People slap the emergency stop on the side of a delivery robot, and the 3 mm ABS side shell round it must not give way. Two of these parts, 85 mm to either side of the button, tie the shell to the cabinet's top deck.

Datum: the shell's inside face, level with the deck's upper surface. The deck is a 2 mm aluminium sheet whose edge is 24 mm from the shell. It rests on a frame tube that reaches from 24 to 49 mm. Press nuts for M4, 8 mm across, can go in the deck anywhere beyond the tube. The shell leans inwards by 0.6° towards the top.

A 200 N slap puts 150 N on each part, pushing inwards about 17 mm below the deck. No screw may show outside. Indoors; 1200 a year.

With no screw allowed through the shell, the part needs a broad face to glue to it and a flat one to screw to the deck. That is an angle, laser cut from 5052 sheet with one bend, and left bare because adhesive holds well on it.

The glued leg is 40 mm wide and 36 mm high. The shell's lean opens the joint by less than 0.4 mm over that height, which the adhesive fills.

The other flange is 68 mm long, with a 4.5 mm hole 58 mm from the shell. There the press nut clears the frame tube by 5 mm.

The 150 N, 17 to 18 mm below the flange, bends it with 2.7 N m. In 2 mm sheet that is about 100 MPa, against a yield near 190. In 1.5 mm it would be 180 MPa, with nothing in hand.

The part in OpenSCAD (millimetres):

```openscad
// Side lug.

$fn = 96;

LIGHT_SHEET = 2;  // thickness of this part, and of the top deck
CLEAR_4 = 4.5;
SIDE_LUG = [40, 68, 36];  // width, flange, leg
SIDE_LUG_HOLE = 58;
eps = 0.01;

// The section of a sheet that is bent square, with an inside radius of t.
module folded(flange, leg, t) {
    translate([2 * t, 0])
        square([flange - 2 * t, t]);
    translate([0, t - leg])
        square([t, leg - 2 * t]);
    translate([2 * t, -t])
        intersection() {
            difference() {
                circle(2 * t);
                circle(t);
            }
            translate([-2 * t, 0])
                square(2 * t);
        }
}

module angle_lug(width, flange, leg, hole) {
    t = LIGHT_SHEET;
    difference() {
        rotate([90, 0, 90])
            linear_extrude(width, center = true)
                folded(flange, leg, t);
        translate([0, hole, -eps])
            cylinder(d = CLEAR_4, h = t + 2 * eps);
    }
}

angle_lug(SIDE_LUG[0], SIDE_LUG[1], SIDE_LUG[2], SIDE_LUG_HOLE);
```
